Beside a robot arm's foot, a 20 mm conduit rises out of the cabinet and must be held where it starts. Its gland has an M20 x 1.5 thread, a 24 mm nut below and a body 34 mm high, and must sit upright with its seat 42 mm above a mounting plate. Taking the gland's axis on that plate as datum, M4 threads lie at x = −20 and x = 5 on the line y = 0, and the arm's base plate begins at x = −31. Leads come up from a hole at (−6, 26), so that side must stay open. Allow for a 50 N tug at the gland's top as the arm turns. It must go on and off with a key from above. 100 a year.

A seat held 42 mm up, open toward the leads, makes a C: a foot, an upright at the front and a shelf back over the foot. One strip of 3 mm steel, 46 mm wide, gives that with two bends.

The tug acts 76 mm above the plate. The weakest place is the upright 16 mm up, where three small triangular windows leave about 25 mm of width: 50 N × 60 mm over 38 mm³ is about 80 MPa, well under the steel's 235.

Both screws lie under the shelf, so the key needs a way down. One sits below the 21 mm gland hole and is tightened before the gland goes in. For the other I add a 9 mm hole in the shelf. The foot ends 1 mm short of the arm's base plate.

It is laser-cut, bent, tumbled so that no edge cuts a lead, and zinc plated.

The model, in build123d:

```python
"""Conduit bracket."""

from math import copysign
from build123d import *

SHEET = 2
THICK_SHEET = 3
CLEARANCE = {2: 2.4, 2.5: 2.9, 3: 3.4, 4: 4.5, 5: 5.5, 6: 6.6, 8: 9}
UP = (0, 0, 1)
TOP_Z = 690
TOP_PLATE = 10
TOP_TOP = TOP_Z + TOP_PLATE
GLAND_Z = 742
GLAND_HOLE = 21


def spots(points, z=0, out=1):
    return [Pos(x, y, z) * Rot(0 if out > 0 else 180, 0, 0) for x, y in points]


GLAND_SCREWS = ((-20, 0), (5, 0))


def half_section(points):
    """A half section in (radius, z); a third number chamfers that corner."""
    outline = []
    for before, point, after in zip([points[-1], *points], points, [*points[1:], points[0]]):
        here = Vector(point[:2])
        outline += [here + (Vector(other[:2]) - here).normalized() * point[2] for other in (before, after)] if len(point) > 2 else [here]
    with BuildSketch(Plane.XZ) as section:
        Polygon(*outline, align=None)
    return section.sketch


def turned(*points):
    revolve(half_section(points), Axis.Z)


def bored(places, *points):
    """Takes a round shape, given from one end of its axis to the other, out of the piece at each place."""
    with BuildPart() as tool:
        turned((0, points[0][1]), *points, *([(0, points[-1][1])] if points[-1][0] else []))
    with Locations(*places):
        add(tool.part, mode=Mode.SUBTRACT)


def holes(places, d, depth, above=0):
    bored(places, (d / 2, above), (d / 2, -depth))


def edge(start, end):
    """A sheet's edge from start to end, with the sheet on its right."""
    return Plane(start, Vector(end) - Vector(start), UP)


def flange(at, length, angle, width, t=SHEET, corner=0):
    """Bends a leg up (or down) from an edge, with an inside radius of one thickness, and gives the leg's far edge."""
    pivot = Axis(at.from_local_coords((0, 0, 2 * t if angle > 0 else -t)), at.x_dir * copysign(1, angle))
    with BuildSketch(Plane(at.origin, at.x_dir, -at.y_dir)) as cut:
        Rectangle(length, t, align=Align.MIN)
    revolve(cut.sketch, pivot, abs(angle))
    leg = Plane(at.location * Pos(0, 0, 2 * t if angle > 0 else -t) * Rot(angle, 0, 0) * Pos(0, 0, -2 * t if angle > 0 else t))
    with BuildSketch(leg) as flat:
        Rectangle(length, width, align=Align.MIN)
        if corner:
            fillet(flat.vertices().group_by(Axis.Y)[-1], corner)
    extrude(flat.sketch, t)
    return Plane(leg.location * Pos(0, width, 0))


def block(x, y, z, mode=Mode.ADD):
    """A box between two values on each axis."""
    with Locations((min(x), min(y), min(z))):
        Box(abs(x[1] - x[0]), abs(y[1] - y[0]), abs(z[1] - z[0]), align=Align.MIN, mode=mode)


left, right, front, rise, t = -30, 16, -20, GLAND_Z - TOP_TOP, THICK_SHEET
with BuildPart() as bracket:
    block((left, right), (front, 9), (0, t))
    upright = flange(edge((right, front), (left, front)), right - left, 90, rise - 4 * t, t)
    flange(upright, right - left, 90, 16 - front, t, 4)
    holes(spots(GLAND_SCREWS, t), CLEARANCE[4], t)
    holes(spots([(0, 0)], rise), GLAND_HOLE, t)
    holes(spots(GLAND_SCREWS[:1], rise), 9, t)
    with BuildSketch(Plane.XZ.offset(-front)) as windows:
        with Locations(Pos(left + 12, 19) * Rot(0, 0, 90), Pos(left + 23, 23) * Rot(0, 0, -90), Pos(left + 34, 19) * Rot(0, 0, 90)):
            RegularPolygon(6, 3)
        fillet(windows.vertices(), 0.5)
    extrude(amount=2 * t, mode=Mode.SUBTRACT)

result = bracket.part
```
